- Carries a gearmotor above a propellant valve, keeps the valve's stem in, and keeps the motor warm while the aluminium valve body is at −183 °C.
- Datum: the body's top face, 70 × 44 mm, and the stem's axis.
- Body: four M4 threads at (±21, ±17); two 4 mm dowels at (±27, 0), 4.5 mm proud.
- Stem: a 37 mm collar up to 4.05 mm, with a 1.5 mm thrust washer on it; above that an 18 mm shank.
- Gearmotor: face at 42 mm, 28 mm pilot 2 mm long, four M4 screws from below on a 35 mm circle at 45°; 965 g, 152 mm long.
- Torque up to 15 N m; landings at 5 g.
- Any propellant that leaks past the stem must escape before it reaches the motor.
- Two a year.

The bonnet is a spool with a thin neck, turned from 303 stainless. The neck is 22 mm outside and 18.5 inside, and 27 mm long, so it conducts about 15 × 111 × 10⁻⁶ × 200 / 0.027 = 12 W; aluminium would carry ten times that. The 15 N m still makes only 14 MPa of shear in it, and roughly four times that at the edge of its vent hole.

The 9 mm base is 63 mm across, with flats at 44 to match the body. A recess 5.65 mm deep holds collar and washer with 0.1 mm to spare. Four 8 mm holes in the base let the motor's screws and the key through to the 6 mm top flange. They also let leakage out, together with a 6 mm cross hole in the neck.

Cold aluminium shrinks more than steel, so one dowel has a round hole and the other a slot.

The model, in FreeCAD:

```python
"""Bonnet. A thin-necked spool on two dowels. It keeps the stem in and the gearmotor away from the cold; what the stem leaks leaves by the holes in its base and neck."""

import math
import FreeCAD as App
import Part
from FreeCAD import Vector


def sin(angle):
    return math.sin(math.radians(angle))


def cos(angle):
    return math.cos(math.radians(angle))


def circle_of(r, count, start=0.0):
    return [(r * cos(start + k * 360 / count), r * sin(start + k * 360 / count)) for k in range(count)]


def corners(x, y):
    return [(x, y), (-x, y), (-x, -y), (x, -y)]


CLEAR = {3: 3.4, 4: 4.5, 5: 5.5, 6: 6.6, 8: 8.2, 12: 13}
COUNTERBORE = {3: 6.5, 4: 8, 6: 11}
DOWEL_D = 4
DOWEL_FIT = 0.03
BODY_W = 44
BONNET_SCREWS = corners(21, 17)
BONNET_DOWELS = [(27, 0), (-27, 0)]
STEM_COLLAR = 37
STEM_COLLAR_T = 4
STEM_SHANK = 18
BONNET_H, BONNET_BASE, BONNET_BASE_D, BONNET_NECK, BONNET_FLANGE, BONNET_FLANGE_D, BONNET_VENT = 42, 9, 63, 22, 6, 43, 6
BONNET_PLAY, PILOT_PLAY, STEM_FLOAT, THRUST_WASHER = 0.5, 0.03, 0.05, (18.2, 26, 1.5)
BONNET_SLOT = 1  # the second dowel runs in a slot, as the cold body shrinks more than the bonnet
GEARHEAD_PILOT = 28
GEARHEAD_PILOT_L = 2.5
GEARHEAD_SCREWS = circle_of(17.5, 4, 45)
UP = Vector(0, 0, 1)
DOWN = Vector(0, 0, -1)


def drilled(shape, places, d, depth, direction):
    for place in places:
        shape = shape.cut(Part.makeCylinder(d / 2, depth, place, direction))
    return shape


def at_height(points, z):
    return [Vector(x, y, z) for x, y in points]


def flats(shape, across, z0, z1, angles):
    """Spanner or port flats on a round piece."""
    for a in angles:
        box = Part.makeBox(30, 100, z1 - z0, Vector(across / 2, -50, z0))
        shape = shape.cut(box.rotated(Vector(0, 0, 0), UP, a))
    return shape


def slot(x, y, length, d, height):
    a, r = length / 2, d / 2
    wire = Part.Wire([
        Part.LineSegment(Vector(x - a, y - r, 0), Vector(x + a, y - r, 0)).toShape(),
        Part.Arc(Vector(x + a, y - r, 0), Vector(x + a + r, y, 0), Vector(x + a, y + r, 0)).toShape(),
        Part.LineSegment(Vector(x + a, y + r, 0), Vector(x - a, y + r, 0)).toShape(),
        Part.Arc(Vector(x - a, y + r, 0), Vector(x - a - r, y, 0), Vector(x - a, y - r, 0)).toShape(),
    ])
    return Part.Face(wire).extrude(Vector(0, 0, height))


BONNET_RECESS = STEM_FLOAT + STEM_COLLAR_T + THRUST_WASHER[2] + 0.1

base, neck, flange, under_flange = BONNET_BASE_D / 2, BONNET_NECK / 2, BONNET_FLANGE_D / 2, BONNET_H - BONNET_FLANGE
profile = [
    (0, 0), (base - 0.5, 0), (base, 0.5), (base, BONNET_BASE), (neck, BONNET_BASE), (neck, under_flange),
    (flange, under_flange), (flange, BONNET_H - 0.5), (flange - 0.5, BONNET_H), (0, BONNET_H), (0, 0),
]
bonnet = Part.Face(Part.makePolygon([Vector(x, 0, z) for x, z in profile])).revolve(Vector(0, 0, 0), UP, 360)
bonnet = flats(bonnet, BODY_W, 0, BONNET_BASE, (90, 270))
bonnet = drilled(bonnet, [Vector(0, 0, 0)], STEM_SHANK + BONNET_PLAY, BONNET_H, UP)
bonnet = drilled(bonnet, [Vector(0, 0, 0)], STEM_COLLAR + 1, BONNET_RECESS, UP)
bonnet = drilled(bonnet, [Vector(0, 0, BONNET_H)], GEARHEAD_PILOT + PILOT_PLAY, GEARHEAD_PILOT_L, DOWN)
bonnet = drilled(bonnet, at_height(GEARHEAD_SCREWS, BONNET_H), CLEAR[4], BONNET_FLANGE, DOWN)
for points, d in ((GEARHEAD_SCREWS, COUNTERBORE[4]), (BONNET_SCREWS, CLEAR[4]), (BONNET_DOWELS[:1], DOWEL_D + DOWEL_FIT)):
    bonnet = drilled(bonnet, at_height(points, 0), d, BONNET_BASE, UP)
bonnet = bonnet.cut(slot(*BONNET_DOWELS[1], BONNET_SLOT, DOWEL_D + 2 * DOWEL_FIT, BONNET_BASE))
bonnet = drilled(bonnet, [Vector(0, neck, BONNET_H / 2)], BONNET_VENT, BONNET_NECK, Vector(0, -1, 0))

result = bonnet
Part.show(result)
```
